- Keeps falling dirt out of the slot between a moving carriage and its rail, one on each side.
- Datum: sole of the rail (z = 0), its middle (y = 0).
- Carriage side face at y = 31, steel, 76 mm long; with its end caps it is 99 mm long. Its top, at z = 46, carries the payload, and a flag pocket opens in the side down to z = 44.
- Rail wall from y = 32 to 43, top at z = 35. The slot is thus 1 mm wide.
- Moves at up to 500 mm/s; it should add no friction.
- Carries no load. Indoors, some oil and grease.
- 12,000 a year.

Friction is unwelcome, so this seal doesn't touch: an angle on the carriage roofs the slot and runs 0.5 mm above the rail. Its lip is 7 mm wide and so lies 6 mm over the wall, and dirt would have to creep in under it.

The section is the same all along, so I take an extruded acetal angle, saw it to length and drill it. Acetal stands oil, and slides if it ever touches the rail.

At 99 mm it covers the caps as well as the steel. The upright leg is 1.8 thick and 8.2 high, and ends at z = 43.7, just under the flag pocket and well below the payload. Two countersunk M2 screws, 64 mm apart, go into the steel part of the carriage. Their heads sink into the leg. The lip is 1.2 thick, as it carries only itself.

The part in CadQuery (millimetres):

```python
"""Top seal. A gap seal: it roofs the slot between carriage and rail without touching.

Drawn from its own corner: y = 0 is the carriage's side face and z = 0 the lip's underside, at y = 31 and z = 35.5 from the rail's datum.
"""

import cadquery as cq

SIDES = (1, -1)
CLEARANCE = {2: 2.4, 2.5: 3, 3: 3.4, 4: 4.5, 5: 5.5, 6: 7, 8: 9}
SUNK_HEAD = {2: (4.48, 1.3), 2.5: (5.6, 1.5)}  # ISO 10642: head, key
RAIL_H = 35
SEAL_W, SEAL_H, SEAL_LIP, SEAL_LEG, SEAL_GAP = 7, 8.2, 1.2, 1.8, 0.5
SEAL_L, SEAL_SCREW_X, SEAL_SCREW_Z = 99, 32, 40.5
SEAL_SECTION = [(0, 0), (SEAL_W, 0), (SEAL_W, SEAL_LIP), (SEAL_LEG, SEAL_LIP), (SEAL_LEG, SEAL_H), (0, SEAL_H)]
SEAL_ROUND = 0.5

part = (
    cq.Workplane("YZ")
    .polyline(SEAL_SECTION)
    .close()
    .extrude(SEAL_L / 2, both=True)
    .edges("|X and (not <Y) and (not <Z)")
    .fillet(SEAL_ROUND)
)

# countersunk screw holes, from the leg's outer face
result = (
    part.copyWorkplane(cq.Workplane("ZX", origin=(0, SEAL_LEG, SEAL_SCREW_Z - RAIL_H - SEAL_GAP)))
    .pushPoints([(0, s * SEAL_SCREW_X) for s in SIDES])
    .cskHole(CLEARANCE[2], SUNK_HEAD[2][0], 90)
)
```
